- Floor of a robot's drum, which hangs in air under a vacuum chamber. It carries the lift drive.
- Datum: drum axis, top face; mm.
- Four pillars at 0, 90, 180 and 270° hold it: two M12 threads each, 334 out, 40 either side. Those at 0 and 180° also take 10 mm dowels, 22 either side.
- Drive housing: M10 at (-70, 195), (-70, 285), (144.5, 266.8), (142.2, 124.8). Up to 25 kN, up or down.
- The drive's belt is changed from below, through the outline round circles of radius 69 at (0, 240), 36 at (84, 172.6), 40 at (204.5, 177.5).
- A 110 mm slip ring dips 7 below the top face on the axis; its plug dips 2.5, out to y = -105.
- Buffers, M8: (±240, ±35).
- Cable posts, M8: (-223, -224), (-223, -254), (-225, -158), (-195, -158).
- M5 from above: connector panel (-254.6, 130.1), (-130.1, 254.6); cable cleat (-230, -76), (-134, -76); earth lug (-120, 200).
- Crate, M10: 320 out at 20, 110, 200 and 290°.
- Must pass a 740 mm opening. 12 a year.

The plate takes the screw's full thrust between housing and pillars, so stiffness counts. I use 40 mm mild steel: aluminium of that thickness would bend three times as much. It is milled and nickel plated against rust.

The outline is 720 mm round with four flats at 700, which leaves at least 10 mm all round in the opening and gives each pillar a straight edge. Pillar and post screws come up from below with sunk heads, so the drum can stand on its floor. The dowel holes go right through, to be reamed once the pillars are lined up.

A 170 mm pocket, 25 deep, clears the slip ring, and a 5 mm relief clears its plug. Four more such pockets underneath take out 4 x 567 cm³, nearly 18 kg, and still leave 15 mm for the buffers' threads. The belt opening goes straight through, with a 4 mm recess round it underneath so that its guard lies flush.

CAD program (FreeCAD, mm):

```python
"""Bottom plate. z = 0 is its underside; the top face, the brief's datum, lies at z = 40."""

import math
import FreeCAD as App
import Part
from FreeCAD import Vector

UP = Vector(0, 0, 1)
DOWN = Vector(0, 0, -1)
CENTRE = [(0, 0)]


def polar(radius, angle, x=0, y=0):
    return x + radius * math.cos(math.radians(angle)), y + radius * math.sin(math.radians(angle))


def ring(circle, count, start=0, x=0, y=0):
    """Points evenly spaced on a bolt circle of that diameter."""
    return [polar(circle / 2, start + 360 * k / count, x, y) for k in range(count)]


def grid(xs, ys):
    return [(x, y) for x in xs for y in ys]


def plus_minus(size, middle=0):
    return middle - size, middle + size


M = {
    4: dict(pitch=0.7, core=3.3, clear=4.5, bore=8),
    5: dict(pitch=0.8, core=4.2, clear=5.5, bore=9.5),
    8: dict(pitch=1.25, core=6.8, clear=9, bore=14),
    10: dict(pitch=1.5, core=8.5, clear=11, bore=17.5),
    12: dict(pitch=1.75, core=10.2, clear=13.5, bore=20),
}
DRUM_D, DRUM_FLATS, DRUM_CORNER = 720, 700, 15
BASE_T = 40
BASE_POCKET_D, BASE_POCKET_DEEP, BASE_POCKETS = 170, 25, [polar(200, a) for a in (180, 240, 300, 0)]
PLUG_RELIEF, PLUG_RELIEF_DEEP = (40, 60, 10, (0, -90)), 5  # under the slip ring's lowest plug
CRATE_HOLES = ring(640, 4, 20)  # M10
PILLAR_SCREW_R = 334
FOOT_SCREWS, FOOT_DOWELS = [grid([PILLAR_SCREW_R], plus_minus(y)) for y in (40, 22)]  # the dowel holes are reamed once the pillars are lined up
BUFFER_PAIR, LIFT_STOPS = grid([0], plus_minus(35)), grid(plus_minus(240), [0])
LIFT_BELT = dict(pitch=8, driven=48, driver=24, teeth=92, idler=60, along=100)
TAKE_UP = 2
IDLER_THROW = 4
BELT_BACK = 0.24


def pitch_radius(belt, teeth):
    return teeth * belt["pitch"] / (2 * math.pi)


def belt_span(belt):
    """The distance between the pulleys' axes."""
    large, small = pitch_radius(belt, belt["driven"]), pitch_radius(belt, belt["driver"])
    length = (belt["teeth"] - TAKE_UP) * belt["pitch"]
    span = length / 3
    for _ in range(8):
        lean = math.asin((large - small) / span)
        span = (length - math.pi * (large + small) - 2 * lean * (large - small)) / (2 * math.cos(lean))
    return span


SCREW_Y = 240
LIFT_BELT_ANGLE = -17
LIFT_MOTOR = polar(belt_span(LIFT_BELT), LIFT_BELT_ANGLE, 0, SCREW_Y)
HOUSING_SCREWS = grid([-70], plus_minus(45, SCREW_Y)) + [polar(r, LIFT_BELT_ANGLE + off, 0, SCREW_Y) for r, off in ((147, 27.5), (183, -22))]
GUARD_OVER = 13  # the belt's guard laps over its opening in the bottom plate
CHAIN_H = 26
CHAIN_BEND = 100
CHAIN_Y = -239
CHAIN_FIXED_X = -2 * CHAIN_BEND
CHAIN_POST = (20, 50)  # flat bar
CHAIN_POST_AT = CHAIN_FIXED_X - (CHAIN_H + CHAIN_POST[0]) / 2, CHAIN_Y
CHAIN_POST_SCREWS = grid([CHAIN_POST_AT[0]], plus_minus(15, CHAIN_Y))
CLEAT_X = -182
CLEAT_Y = -76
CLEAT_SCREWS = grid(plus_minus(48, CLEAT_X), [CLEAT_Y])
RISER_POST_AT = (-210, -158)
RISER_POST_SCREWS = grid(plus_minus(15, RISER_POST_AT[0]), [RISER_POST_AT[1]])
PANEL_ANGLE = 135
PANEL_R = 290
PANEL_FOOT_SCREWS = grid(plus_minus(88), [-18])
EARTH = (-120, 200)
LID_T = 4
LID_GAP = 0.5


def spots(points, level, way=UP):
    """Places on the face at that level which looks toward way."""
    return [(Vector(x, y, level), way) for x, y in points]


def turned(points, angles):
    """The points, repeated at each of these turns about the origin."""
    return [polar(math.hypot(x, y), math.degrees(math.atan2(y, x)) + a) for a in angles for x, y in points]


def shifted(points, *origins):
    return [(x + dx, y + dy) for dx, dy in origins for x, y in points]


def holes(places, d, depth):
    return [Part.makeCylinder(d / 2, depth, point, way * -1) for point, way in places]


def tapped(places, m, depth=None):
    """Blind threads, two diameters deep unless stated, with the tap drill running on below them."""
    depth = depth or 2 * m
    return holes(places, m, depth) + holes(places, M[m]["core"], depth + 2.5 * M[m]["pitch"])


def counterbored(places, m, sink, depth):
    return holes(places, M[m]["clear"], depth) + holes(places, M[m]["bore"], sink)


def raise_up(face, low, high):
    return face.translated(Vector(0, 0, low)).extrude(Vector(0, 0, high - low))


def wraps(circles):
    """Counter-clockwise round circles (x, y, radius): each with the next, the normal where the outline reaches it, and the angle turned on it."""
    pairs = list(zip(circles, circles[1:] + circles[:1]))
    normals = [math.degrees(math.atan2(b[1] - a[1], b[0] - a[0]) - math.acos((a[2] - b[2]) / math.dist(a[:2], b[:2]))) for a, b in pairs]
    return [(a, b, before, (after - before) % math.copysign(360, a[2])) for (a, b), before, after in zip(pairs, normals[-1:] + normals, normals)]


def hull(*circles):
    """The outline of tangents and arcs round circles; one with a negative radius presses it in from outside."""
    edges = []
    for a, b, start, turn in wraps(circles):
        first, middle, last = [Vector(*polar(a[2], start + turn * k, *a[:2]), 0) for k in (0, 0.5, 1)]
        edges.append(Part.Arc(first, middle, last).toShape())
        edges.append(Part.LineSegment(last, Vector(*polar(b[2], start + turn, *b[:2]), 0)).toShape())
    return Part.Face(Part.Wire(edges))


def oblong(width, height, corner, at=(0, 0)):
    x, y = width / 2 - corner, height / 2 - corner
    return hull(*[(at[0] + i * x, at[1] + j * y, corner) for i, j in ((-1, -1), (1, -1), (1, 1), (-1, 1))])


def belt_course(wheels):
    """The arcs and straights of a pitch line: length, wheel, normal at the start, angle turned."""
    return [part for a, b, start, turn in wraps(wheels)
            for part in ((a[2] * math.radians(turn), a, start, turn), (math.dist(*[polar(c[2], start + turn, *c[:2]) for c in (a, b)]), a, start + turn, 0))]


def belt_wheels(belt):
    """Driven pulley, idler and motor pulley, at the pitch line; the idler stands where it takes up the belt's length."""
    near, far = 0, belt["idler"]
    for _ in range(30):
        aside = (near + far) / 2
        wheels = [(0, 0, pitch_radius(belt, belt["driven"])),
                  (belt["along"], -aside, -belt["idler"] / 2 - BELT_BACK * belt["pitch"]),
                  (belt_span(belt), 0, pitch_radius(belt, belt["driver"]))]
        near, far = (aside, far) if sum(part[0] for part in belt_course(wheels)) > belt["teeth"] * belt["pitch"] else (near, aside)
    return wheels


def idler_at(belt, angle, origin):
    """The idler's axis, for a belt that leaves the driven pulley at that angle."""
    x, y, _ = belt_wheels(belt)[1]
    return shifted(turned([(x, y)], [angle]), origin)[0]


def drum(height):
    block = Part.makeBox(DRUM_FLATS, DRUM_FLATS, height, Vector(-DRUM_FLATS / 2, -DRUM_FLATS / 2, 0))
    block = block.common(Part.makeCylinder(DRUM_D / 2, height))
    return block.makeFillet(DRUM_CORNER, [e for e in block.Edges if e.BoundBox.ZLength > height / 2])


PANEL_BASE_SCREWS = turned([(PANEL_R + out, along) for along, out in PANEL_FOOT_SCREWS], [PANEL_ANGLE])
QUARTERS, SIDES = (0, 90, 180, 270), (0, 180)
LIFT_IDLER = LIFT_BELT, LIFT_BELT_ANGLE, (0, SCREW_Y)
HOUSING_ROOM = [(0, SCREW_Y, 69), (*idler_at(*LIFT_IDLER), LIFT_BELT["idler"] / 2 + IDLER_THROW + 2), (*LIFT_MOTOR, 40)]
GUARD_SCREWS = [polar(r + GUARD_OVER / 2, a, x, y) for (x, y, r), angles in zip(HOUSING_ROOM, ((70, 140, 210), (260,), (310, 50))) for a in angles]


def housing_room(grow=0):
    return hull(*[(x, y, r + grow) for x, y, r in HOUSING_ROOM])


cuts = holes(spots(BASE_POCKETS, 0, DOWN) + spots(CENTRE, BASE_T), BASE_POCKET_D, BASE_POCKET_DEEP)  # the slip ring dips into the middle one
cuts.append(raise_up(oblong(*PLUG_RELIEF), BASE_T - PLUG_RELIEF_DEEP, BASE_T))
cuts.append(raise_up(housing_room(), 0, BASE_T))  # the lift belt goes in and out here
cuts.append(raise_up(housing_room(GUARD_OVER + LID_GAP), 0, LID_T))
cuts += tapped(spots(GUARD_SCREWS, LID_T, DOWN), 4)
cuts += counterbored(spots(turned(FOOT_SCREWS, QUARTERS), 0, DOWN), 12, 13, BASE_T)
cuts += holes(spots(turned(FOOT_DOWELS, SIDES), BASE_T), 10, BASE_T)
cuts += tapped(spots(HOUSING_SCREWS, BASE_T), 10)
cuts += holes(spots(CRATE_HOLES, BASE_T), 10, BASE_T)
cuts += holes(spots(shifted(BUFFER_PAIR, *LIFT_STOPS), BASE_T), 8, BASE_T)
cuts += counterbored(spots(CHAIN_POST_SCREWS + RISER_POST_SCREWS, 0, DOWN), 8, 15, BASE_T)
cuts += tapped(spots(PANEL_BASE_SCREWS + CLEAT_SCREWS + [EARTH], BASE_T), 5, 11)

result = drum(BASE_T).cut(cuts).removeSplitter()
Part.show(result)
```
